We need a hub that carries the slipping brake on a robot joint's motor shaft, at up to 3030 rpm. Heights run from the rear face of the shaft's ball bearing, whose inner ring is 28.8 mm across.

- Shaft stub: 24.07 mm h6, up to 8.5.
- Fixed wall round the hub: 34 mm hole, up to 1.5.
- Brake stack, from 3.5 up: lining 0.5 thick, toothed star 1.9 (bore 32.3), lining 0.5, washer 0.91 whose hole has flats 30.5 apart, wave spring 1.5, M32 × 1 preload ring 2.8. The linings are 38 across.
- Encoder cup, bore 29.96, pressed on above 12.
- Ball bearing 17 × 26 × 5 inside, from 9.5 to 14.5, its outer ring set in retaining compound.

The spring presses with up to 310 N, and the brake slips at 4.4 N·m. The hub must turn the washer with it. The encoder cup must run true. Dry, enclosed. 1800 a year.

All the torque passes through a press fit on the shaft, so the hub is 42CrMo4 steel with a 24 mm H7 bore, 0.07 mm under the stub.

It is turned. Bores, encoder journal and thread are cut in one chucking, so that the encoder cup runs true to the shaft. A 28.5 mm neck touches only the bearing's inner ring. The 41 mm flange above it is 1.5 mm thick, backs the first lining and clears the fixed wall by 0.5 mm.

The star turns on a full 32 mm cylinder. Two flats, 30.2 mm apart, begin only at the star's upper face. They drive the washer and leave the thread whole on the other two sides. Under the encoder cup the diameter drops to 30 mm, which leaves a 2 mm wall round the inner bearing.

CAD program (OpenSCAD, mm):

```openscad
// Brake hub. The rear face of the shaft's bearing, where the brief's heights start, is at z = 5.

$fn = 96;

LEAD = 0.5;   // lead-in chamfer
BREAK = 0.3;  // broken edge
RING_FIT = 0.012;
BEARING_WIDTH = 7;
TUBE_BEARING = [17, 26, 5];
HUB_BORE = 24;
CARRIER_PILOT = 2;
HUB_NECK = 28.5;
HUB_FLANGE = 41;
HUB_THREAD = 32;
HUB_FLATS = 30.2;
HUB_SEAT = 30;
HUB_FACE = 8.5;
HUB_STEP = 17;
HUB_TOP = 19.5;
STAR = 1.9;
LINING = 0.5;
STAR_Z = HUB_FACE + LINING;

module brake_hub_section() {
    start = BEARING_WIDTH - CARRIER_PILOT;
    seat = HUB_TOP - TUBE_BEARING[2];
    pocket = TUBE_BEARING[1] / 2 + RING_FIT;

    polygon([
        [HUB_BORE / 2, start + BREAK],
        [HUB_BORE / 2 + BREAK, start],
        [HUB_NECK / 2 - BREAK, start],
        [HUB_NECK / 2, start + BREAK],
        [HUB_NECK / 2, HUB_FACE - 1.5],
        [HUB_FLANGE / 2, HUB_FACE - 1.5],
        [HUB_FLANGE / 2, HUB_FACE],
        [HUB_THREAD / 2, HUB_FACE],
        [HUB_THREAD / 2, HUB_STEP - LEAD],
        [HUB_THREAD / 2 - LEAD, HUB_STEP],
        [HUB_SEAT / 2, HUB_STEP],
        [HUB_SEAT / 2, HUB_TOP - BREAK],
        [HUB_SEAT / 2 - BREAK, HUB_TOP],
        [pocket + BREAK, HUB_TOP],
        [pocket, HUB_TOP - BREAK],
        [pocket, seat],
        [HUB_BORE / 2, seat]
    ]);
}

difference() {
    rotate_extrude() brake_hub_section();

    // two flats drive the pressure washer
    for (angle = [0, 180])
        rotate([0, 0, angle])
            translate([HUB_FLATS / 2, -HUB_THREAD / 2, STAR_Z + STAR])
                cube([HUB_THREAD, HUB_THREAD, HUB_TOP]);
}
```
